A magnetic brake in a prosthetic knee is closed at each end by one of these plates, 100 a year, which spreads 0.6 mWb from a 23 mm core out to blades that overlap between radii of 18.75 and 23.75 mm. Distances count outwards from the plate's inner face, angles from the right-hand side. A lip seal for a 46 mm shaft turns round it, touching 0.7 to 1.6 mm out; a bearing of 40 mm bore begins at 4.55 mm and a hub at 5 mm. The core's 9.96 mm pilot centres it. Four M2.5 screws pass at radius 8.4 mm (45°, 135° and so on) and a 3 mm lead sleeve at 11.6 mm (90°). Five 2 mm pins reach 3.2 mm in from inside at radius 16.6 mm (30, 150, 210, 270, 330°), one 4 mm pin as far from outside at 16.5 mm (90°). They pass on 20 N m. Abrasive, iron-filled oil wets the inner face outside radius 14 mm, where a 27.5 x 1 mm O-ring seals against that face.

The plate has to be a magnetic pole, a seal's running face and a torque link at once. Mild steel carries the flux: round the core, 2π x 11.6 x 5 mm less the sleeve's hole leaves 349 mm², or 1.7 T. Iron particles would soon wear a soft rim, so the 46 mm land is ground and hard-chromed.

The rim stops 4.05 mm out, and only a 39.5 mm boss goes on to the hub. A full-width plate would run into the bearing. A small slope on the rim's outer edge lets the seal slide on.

All pin holes are blind, 3.2 mm deep, and leave 1.8 mm of steel, so no fluid escapes through them. The single 4 mm pin carries 20 N m / 16.5 mm = 1.2 kN, which presses 4 x 3.2 mm with 95 MPa. Screws and sleeve pass through on the dry side. Land and bore are turned in one chucking to run true.

The part in CadQuery (millimetres):

```python
"""Pole plate. z counts outwards from the middle of the brake, so the plate's inner face lies at z = 8.45."""

import math
import cadquery as cq

CLEAR = {2: 2.2, 2.5: 2.7, 3: 3.4, 4: 4.3, 5: 5.3, 6: 6.4, 8: 8.4}


def polar(r, angle):
    return r * math.cos(math.radians(angle)), r * math.sin(math.radians(angle))


def circle_of(r, count, first=0):
    return [polar(r, first + k * 360 / count) for k in range(count)]


PIN_FIT = 0.02  # a dowel's hole is reamed so much under size where it grips, and over size where it slides
STACK = 8.45  # half the room between the pole plates
PIVOT_D = 10
TIES = circle_of(8.4, 4, 45)  # screwed into the core, on the dry side of the O-rings
DOWELS = [polar(16.6, angle) for angle in (30, 150, 210, 270, 330)]
DOWEL_D = 2
KEY_AT = (0, 16.5)
KEY_D = 4
POLE_D = 46
POLE_T = 5
BLIND = 3.2
POLE_RIM, POLE_BOSS_D = 12.5, 39.5  # the rim ends short of the bearing
LEAD_AT = (0, 11.6)
LEAD_D = 3.1


def pole_profile():
    r, bore, end = POLE_D / 2, PIVOT_D / 2, STACK + POLE_T
    return [(bore, STACK + 0.5), (bore + 0.5, STACK), (r, STACK), (r, POLE_RIM - 3 * 0.3), (r - 0.3, POLE_RIM),
            (POLE_BOSS_D / 2, POLE_RIM), (POLE_BOSS_D / 2, end), (bore, end)]


pole = (
    cq.Workplane("XZ")
    .polyline(pole_profile())
    .close()
    .revolve(360, (0, 0, 0), (0, 1, 0))
    .copyWorkplane(cq.Workplane("XY", origin=(0, 0, STACK + POLE_T)))
    .pushPoints(TIES)
    .hole(CLEAR[2.5])
    .pushPoints([LEAD_AT])
    .hole(LEAD_D)
    .pushPoints([KEY_AT])
    .hole(KEY_D + PIN_FIT, BLIND)
    .copyWorkplane(cq.Workplane("XY", origin=(0, 0, STACK)))
    .pushPoints(DOWELS)
    .circle((DOWEL_D + PIN_FIT) / 2)
    .cutBlind(BLIND)
)

result = pole
```
